- Housing that shares light from one fibre among up to three photomultipliers by colour, in darkness.
- Datum, mm: rear face on a steel panel; x right, y up, z forward. Light runs at z 16.
- Fibre collimator, M11 x 0.5: seat at (47.7,−104.9), aimed at A (−17,35).
- Mirrors at A and B (−14,−45) send the light on to C (17,40). Straight on behind A, B and C follow a filter at 14 mm and a photomultiplier at 44 mm.
- Plug-in holders, blades 17.8 x 3.8, carry mirrors and filters; C has a spare one. They reach back to z 1 and draw out forward with 13 N.
- Photomultipliers: 31.8 sockets enter from behind to z 8; 28.5 bulbs continue to z 47.
- Front: gasket from z 30, then a cover on 4 mm dowels at (−28,4), (−1,68). M5 screws run through to the panel at (−28,−7), (30,0), (−1,80).
- Neighbouring housing: 118 mm sideways.
- Dry cabinet; 400 yearly.

Fibre, mirrors and detectors must share one light path, so I mill their seats into one 30 mm aluminium plate. The given points make the light meet both mirrors at about 11°.

**Light path.** Pockets 24 mm deep join the stations and leave a 6 mm floor. From each filter a window only 10 mm wide leads to the detector, which keeps out light from the side. Black anodising absorbs reflections.

**Holders.** Six slots of 18 x 4 mm go through the floor and hold the blades' ends with 0.2 mm of play. The panel behind shuts the slots.

**Detectors.** Each has a 32 mm bore in a round lobe 44 mm across. The 6 mm wall has an M3 thread at z 4, where a set screw meets the wide socket and not the glass bulb.

**Fibre.** Its M11 thread is 12 mm deep; a 10.5 mm bore carries the light on.

The outline follows the lobes, so two housings fit at 118 mm pitch. Dowel holes line up the cover's slots with those in the floor.

CAD program (CadQuery, mm):

```python
"""Trigon."""

from math import atan2, degrees, dist, sqrt
import cadquery as cq

TRIGON = [(20, -45), (-17, 35), (-14, -45), (17, 40)]
TRIGON_SCREWS = [(-28, -7), (30, 0), (-1, 80)]
TRIGON_PINS = [(-28, 4), (-1, 68)]
ARRAY_T = 30
LIGHT_Z = 16
TO_FILTER = 14
TO_DETECTOR = 44
LOBE_R = 22
DETECTOR_D = 32
BLADE = (18, 4)
ARRAY_FLOOR = 6
SOCKET_SCREW = (0, 4)
BLADE_PLAY = 0.2


def bore(place, d, depth):
    return cq.Workplane(cq.Plane(place)).circle(d / 2).extrude(-depth)


def stations(path):
    """For each mirror of an array: its place along the ray that passes it, and its place turned halfway between the two rays."""
    rays = [degrees(atan2(b[1] - a[1], b[0] - a[0])) for a, b in zip(path, path[1:])]
    skews = [((b - a) % 360 - 180) / 2 for a, b in zip(rays, rays[1:])] + [0]
    return [
        (cq.Location((*p, 0), (0, 0, 1), ray), cq.Location((*p, 0), (0, 0, 1), ray + skew))
        for p, ray, skew in zip(path[1:], rays, skews)
    ]


def fibre_lobe(path):
    return stations(path)[0][0] * cq.Location((-dist(path[0], path[1]) - TO_DETECTOR, 0, 0))


def fibre_seat(path):
    return fibre_lobe(path) * cq.Location((-LOBE_R, 0, LIGHT_Z), (0, 1, 0), -90)


def detector_seats(path):
    return [ray * cq.Location((TO_DETECTOR, 0, 0)) for ray, _ in stations(path)]


def holder_seats(path):
    return [place for ray, mirror in stations(path) for place in (mirror, ray * cq.Location((TO_FILTER, 0, 0)))]


def spots(places):
    return [p.toTuple()[0][:2] for p in places]


def array_outline(path):
    """Round lobes joined by straight flanks, with fillets of radius 10 between them."""
    lobes = sorted(spots(detector_seats(path) + [fibre_lobe(path)]), key=lambda p: atan2(p[1], p[0]))
    fillet = 10
    reach = LOBE_R + fillet
    out = LOBE_R - 8 + fillet
    along = sqrt(reach**2 - out**2)

    flanks = []
    for p, q in zip(lobes, lobes[1:] + lobes[:1]):
        a, b = cq.Vector(*p, 0), cq.Vector(*q, 0)
        u = (b - a).normalized()
        n = u.cross(cq.Vector(0, 0, 1))
        # centres of the two fillets
        c, d = a + u * along + n * out, b - u * along + n * out
        flanks.append((a + (c - a) * (LOBE_R / reach), c - n * fillet, d - n * fillet, b + (d - b) * (LOBE_R / reach)))

    outline = cq.Workplane("XY").moveTo(flanks[0][1].x, flanks[0][1].y)
    for flank, following in zip(flanks, flanks[1:] + flanks[:1]):
        outline = (
            outline.lineTo(flank[2].x, flank[2].y)
            .tangentArcPoint(flank[3], relative=False)
            .tangentArcPoint(following[0], relative=False)
            .tangentArcPoint(following[1], relative=False)
        )
    return outline.close()


path = TRIGON
screws = TRIGON_SCREWS
pins = TRIGON_PINS

body = array_outline(path).extrude(ARRAY_T)

# Each holder lies on the same flank of its slots in floor and cover
for place in holder_seats(path):
    body = body.cut(
        cq.Workplane(cq.Plane(place)).center(-BLADE_PLAY / 2, 0).slot2D(BLADE[0], BLADE[1], 90).extrude(ARRAY_T)
    )

pocket = (
    cq.Workplane("XY", origin=(0, 0, ARRAY_FLOOR))
    .polyline(sorted(path, key=lambda p: atan2(p[1], p[0])))
    .close()
    .offset2D(5)
    .extrude(ARRAY_T - ARRAY_FLOOR)
)
for ray, _ in stations(path):
    floor = cq.Plane(ray * cq.Location((0, 0, ARRAY_FLOOR)))
    pocket = pocket.union(
        cq.Workplane(floor)
        .center(TO_FILTER / 2, 0)
        .rect(TO_FILTER + 13, BLADE[0] + 5)
        .extrude(ARRAY_T - ARRAY_FLOOR)
        .edges("|Z")
        .fillet(4.5)
    )
    pocket = pocket.union(
        cq.Workplane(floor).center(TO_DETECTOR - 16, 0).rect(24, 10).extrude(ARRAY_T - ARRAY_FLOOR)
    )
body = body.cut(pocket)

for p in detector_seats(path):
    body = body.cut(bore(p * cq.Location((0, 0, ARRAY_T)), DETECTOR_D, ARRAY_T))
    body = body.cut(bore(p * cq.Location((LOBE_R, *SOCKET_SCREW), (0, 1, 0), 90), 3, 8))
body = body.cut(cq.Workplane("XY").pushPoints(screws).circle(5.5 / 2).extrude(ARRAY_T))
body = body.cut(cq.Workplane("XY").pushPoints(pins).circle(4 / 2).extrude(ARRAY_T))
body = body.cut(bore(fibre_seat(path), 11, 12))
body = body.cut(bore(fibre_seat(path), 10.5, LOBE_R + TO_DETECTOR))

result = body
```
